Two plain rods stick out sideways from the mast of a film unwinder. One lays the moving film onto a folding plate; the other carries a sensor and its holder, well under 1 kg. They should be the same piece: 600 a year.

Datum: the mast's face on the film side. The mast is 20 mm thick there and will be bored to suit the rod, with an M6 set screw from the side. The sensor holder will also be bored to suit. The film is 170 mm wide, from 105 to 275 mm out, and slides over the rod without turning it, for eight hours a day. Film tension, with jerks, is at most 10 N in each strand, so allow 20 N at 190 mm. The film must not run askew, so keep the sag there to about half a millimetre. Food powder settles on everything.

Stiffness decides the diameter. A steel rod 9.96 mm thick has I = 483 mm⁴, so 20 N at 190 mm bends it by 20 × 190³ / (3 × 210,000 × 483) = 0.45 mm. An 8 mm rod would sag more than 1 mm. Bending stress at the mast is only about 40 MPa.

The film rubs on one line all day, so the surface matters more than strength. I take 42CrMo4 bright bar, bought hardened and tempered, face it, grind it and plate it with 10 µm of hard chrome.

The rod is 355 mm long: 20 mm in the mast and 335 mm outside, ending 60 mm past the film. It goes into 10 mm bores with 0.04 mm of play. There are no shoulders or threads, so either end can go into the mast and the sensor holder can slide to any place. Both ends have a 0.5 mm chamfer.

The model, in CadQuery:

```python
"""Guide rod, along z. The mast's face on the film side is at z = -45, and the film is on its +z side."""

import cadquery as cq

BOX_X = -45
RUN_FIT = 0.04  # a rod or shaft that slides or turns in its bore

MAST_X = (BOX_X - 20, BOX_X)
ROD_END = 290
GUIDE_D = 10

# a plain round along z; both ends are chamfered
rod = (
    cq.Workplane("XY", origin=(0, 0, MAST_X[0]))
    .circle((GUIDE_D - RUN_FIT) / 2)
    .extrude(ROD_END - MAST_X[0])
    .edges("%CIRCLE")
    .chamfer(0.5)
)

result = rod
```
